Needed: the end closure for a generating set's exhaust silencer, two per silencer, 80 a year. It ties three tubes together and keeps the packing in.

All sizes are on the silencer's axis, with the closure's outer face as datum.

- **Outer shell:** 236 mm bore, 2 mm wall. It runs 8 mm past the datum.
- **Exhaust pipe:** 114.3 mm outside, 107.1 mm inside. It butts on the outer face.
- **Slotted inner tube:** 112 mm outside, 109 mm inside. It butts on the inner face.
- **Packing:** mineral wool between inner tube and shell.

Exhaust gas passes through the middle and should meet no real step. The worse-loaded end carries 200 N and 30 N m from the pipe into the shell, a crane's jolt included. The closure runs hot.

The closure links a pipe to a shell twice its diameter and lets gas through the middle. A flat ring carries the outside loads, laser-cut from 3 mm S235. It is welded to the shell and the exhaust pipe. The inner tube is welded to one closure of each silencer and slides on a collar on the other. The program draws the one with the collar; with a collar length of 0 it draws the plain one. Each year takes 40 of either.

The outside is 236 mm, to fit the shell's bore. The hole is 106 mm, slightly smaller than either tube's bore. The exhaust pipe, and the inner tube where it is welded, thus land on the ring with their whole wall, even if they sit half a millimetre off centre. The gas loses only 2% of the pipe's area: (106 / 107.1)² = 0.98.

Bending from the pipe is the main outside load. For a ring plate resting on its outer edge, with a pipe about half its diameter, I estimate 1.6 × 30,000 / (118 × 3²) = 45 MPa. That leaves a margin for the strength that mild steel loses when hot. A thickness of 3 mm also lies between the shell's 2 mm and the pipe's 3.6 mm, which suits the welds.

Heat is worse than any of this. The inner tube lies inside the packing, so I reckon with 300 K between it and the shell. Welded to both closures, it would be 914 mm long, grow 914 × 300 × 0.000013 = 3.6 mm more than the shell, and push each closure out by 1.8 mm. Over the 62 mm between inner tube and shell that means about 1.5 × 200,000 × 3 × 1.8 / 62² = 420 MPa, where S235 yields at 235 MPa even cold. The rings would yield at each hot run, and their welds would crack in time. So one closure of each silencer has a collar on its inner face, 106 mm inside, 108 mm outside and 25 mm long, rolled from 1 mm S235 and welded on round the hole. I ask the inner tube's designer to cut the tube 6 mm shorter, to 908 mm, and to have it welded to the plain closure only. Its other end slides on the collar with 0.5 mm of room all round. Of the 6 mm gap before the ring, the heat leaves more than 2 mm, which also clears the collar's weld.

The part in OpenSCAD (millimetres):

```openscad
// Silencer end.

$fn = 256;

SILENCER_D = 240;

d = SILENCER_D - 4;
bore = 106;
length = 3;
collar_d = 108;  // the inner tube, 109 inside, slides on the collar
collar_length = 25;  // 0 for the closure that the inner tube is welded to

eps = 0.01;

rotate([90, 0, 90])
    difference() {
        union() {
            cylinder(d = d, h = length);
            cylinder(d = collar_d, h = length + collar_length);
        }
        translate([0, 0, -eps])
            cylinder(d = bore, h = length + collar_length + 2 * eps);
    }
```
